Between a mower's control panel and its sloping seat on the body, rain must be kept from the cable openings and screw holes inside the joint. The seat is flat. The panel presses on the seal with a rib whose tip is about 1.5 mm wide and stops 1.9 mm above the seat. The rib follows a rectangle of 212 × 64 mm with 6 mm corners. All openings lie inside that rectangle. The panel may be taken off for repair. 15,000 seals a year are needed.

A narrow rib seals best in something soft that closes round it. I cut a ring from closed-cell foam 3 mm thick. Under the rib it is pressed to 1.9 mm, which is (3 − 1.9) / 3 = 37%. The foam on both sides stays higher and holds the ring in place.

The ring is 5 mm wide and centred on the rib's path. That leaves more than 1.6 mm of foam on each side of the rib's tip, so the seal still works if the ring is laid down a millimetre off. A ring as narrow as the rib would need a groove to keep it there.

A steel rule cuts it in one piece, without a joint. It lies loose on the flat seat, so it is easily changed when the panel comes off.

The part in FreeCAD (millimetres):

```python
"""Panel gasket."""

import FreeCAD as App
import Part
from FreeCAD import Vector

PANEL_SEAL, SEAL_W, SEAL_T = (-106, 106, -38, 26, 6), 5, 3


def prism(x0, x1, y0, y1, r, z0, z1, grow=0):
    """A box with rounded upright edges from z0 to z1, its outline moved outward by grow."""
    box = Part.makeBox(x1 - x0 + 2 * grow, y1 - y0 + 2 * grow, z1 - z0, Vector(x0 - grow, y0 - grow, z0))
    upright = [e for e in box.Edges if e.BoundBox.ZLength > (z1 - z0) / 2]
    return box.makeFillet(r + grow, upright)


outer = prism(*PANEL_SEAL, 0, SEAL_T, grow=SEAL_W / 2)
inner = prism(*PANEL_SEAL, 0, SEAL_T, grow=-SEAL_W / 2)
gasket = outer.cut(inner)

result = gasket
Part.show(result)
```
